This is the driving pulley for a belt that runs out along a drone's arm to a rotor. The belt is an HTD 8M, 1,560 mm long and 20 mm wide, to a 24-tooth pulley 680 mm away. The shaft turns at 2,660 rpm and the rotor should turn at 2,880.

The shaft is 15 mm in diameter, with a key 5 × 5 × 18 mm whose top is 9.5 mm from the axis, centred in the pulley's space. That space is 24 mm along the shaft, and everything in it is clamped end to end. A separate disc, 1.5 mm thick and 72 mm across, lies at the lower end and keeps the belt on there; the upper end is yours to guard. Stay within 42 mm of the axis.

Torque reaches 13.7 N m. It's a flying machine, so weight counts. Eighty a year.

The speeds ask for 24 × 2,880 / 2,660 = 26 teeth, which also suits the belt: 2 × 680 + 25 × 8 = 1,560 mm. The tips come out at 64.8 mm diameter.

I turn the pulley from 7075-T6, mill the teeth and broach the keyway. The upper flange, 72 mm across and 1.5 mm thick, is part of the piece. The lower end stays open so that the cutter can run out, and the loose disc closes it. That leaves a 21 mm toothed face for the 20 mm belt.

A recess from 25 to 53 mm diameter takes out weight. It leaves a 3 mm web, 2.5 mm of rim under the grooves and 2.7 mm of hub over the keyway. The key presses with 13,700 / 7.5 = 1,830 N on about 13 × 2 mm, or 70 MPa, which 7075 carries well.

The part in FreeCAD (millimetres):

```python
"""Inner pulley."""

from math import acos, cos, hypot, pi, sin

import FreeCAD as App
import Part
from FreeCAD import Vector

BELT_PITCH = 8
PITCH_LINE = 0.686
GROOVE_D = 5.4
GROOVE_DEPTH = 3.4
TOOTH_R = 0.8
KEY = (5, 18, 4.5, 9.8)
BELT_STEP = 12
INNER_TEETH = 26
INNER_RECESS = (25, 53)
PULLEY_WEB = 3
PULLEY_L = 2 * BELT_STEP
PULLEY_RIM = 1.5
INNER_FLANGE_D = 72
HUB_BORE = 15.03


def block(x, y, z):
    return Part.makeBox(x[1] - x[0], y[1] - y[0], z[1] - z[0], Vector(x[0], y[0], z[0]))


def broken(points):
    """A closed outline in which each corner (a, b, c) is chamfered by c."""
    out = []
    for k, (a, b, *c) in enumerate(points):
        for other in (points[k - 1], points[(k + 1) % len(points)]) if c else ():
            f = c[0] / hypot(other[0] - a, other[1] - b)
            out.append((a + (other[0] - a) * f, b + (other[1] - b) * f))
        out += [] if c else [(a, b)]
    return out


def half_section(points):
    """The face that a turned piece is revolved from, through corners (radius, z)."""
    corners = [Vector(r, 0, z) for r, z in broken(points)]
    return Part.Face(Part.makePolygon(corners + corners[:1]))


def ring(bore, outside, z0, z1):
    base = Vector(0, 0, z0)
    return Part.makeCylinder(outside / 2, z1 - z0, base).cut(Part.makeCylinder(bore / 2, z1 - z0, base))


def pitch_radius(teeth):
    return teeth * BELT_PITCH / (2 * pi)


def tip_radius(teeth):
    return pitch_radius(teeth) - PITCH_LINE


def groove_radius(teeth):
    return tip_radius(teeth) - GROOVE_DEPTH + GROOVE_D / 2


def polar(radius, angle):
    return Vector(radius * cos(angle), radius * sin(angle), 0)


def belt_track(teeth, z0, z1):
    """What is cut from a pulley's blank: round grooves that flare out over rounded tips."""
    tip = tip_radius(teeth)
    groove = groove_radius(teeth)
    # the tip roundings are centred at this radius, and at this angle to either side of a groove
    round_r = tip - TOOTH_R
    reach = GROOVE_D / 2 + TOOTH_R
    side = acos((round_r**2 + groove**2 - reach**2) / (2 * round_r * groove))

    def rounding(angle, sign):
        """Points of a tip rounding: on the tip, halfway, on the groove."""
        centre = polar(round_r, angle + sign * side)
        outward = polar(1, angle + sign * side)
        inward = (polar(groove, angle) - centre) * (1 / reach)
        middle = outward + inward
        return (
            centre + outward * TOOTH_R,
            centre + middle * (TOOTH_R / middle.Length),
            centre + inward * TOOTH_R,
        )

    edges = []
    for k in range(teeth):
        angle = 2 * pi * k / teeth
        a0, a1, a2 = rounding(angle, -1)
        b0, b1, b2 = rounding(angle, 1)
        next_tip = rounding(2 * pi * (k + 1) / teeth, -1)[0]
        edges += [
            Part.Arc(a0, a1, a2).toShape(),
            Part.Arc(a2, polar(groove - GROOVE_D / 2, angle), b2).toShape(),
            Part.Arc(b2, b1, b0).toShape(),
            Part.Arc(b0, polar(tip, angle + pi / teeth), next_tip).toShape(),
        ]
    wheel = Part.Face(Part.Wire(edges)).extrude(Vector(0, 0, z1 - z0))
    wheel.translate(Vector(0, 0, z0))
    return Part.makeCylinder(tip + 5, z1 - z0, Vector(0, 0, z0)).cut(wheel)


def keyway(z0, z1, key=KEY):
    return block((0, key[3]), (-key[0] / 2, key[0] / 2), (z0, z1))


def arm_pulley_blank(bore, flange_d):
    """One flange is part of the pulley; the other is a loose disc, so that the cutter can reach the teeth."""
    return [(bore / 2, PULLEY_RIM - PULLEY_L / 2, 0.4), (flange_d / 2, PULLEY_RIM - PULLEY_L / 2), (flange_d / 2, PULLEY_L / 2), (bore / 2, PULLEY_L / 2, 0.4)]


INNER_PULLEY = arm_pulley_blank(HUB_BORE, INNER_FLANGE_D)

pulley = half_section(INNER_PULLEY).revolve(Vector(0, 0, 0), Vector(0, 0, 1), 360)
pulley = pulley.cut(belt_track(INNER_TEETH, PULLEY_RIM - PULLEY_L / 2, PULLEY_L / 2 - PULLEY_RIM))
pulley = pulley.cut(ring(*INNER_RECESS, -PULLEY_L / 2, PULLEY_L / 2 - PULLEY_WEB))
pulley = pulley.cut(keyway(-PULLEY_L, PULLEY_L))

result = pulley
Part.show(result)
```
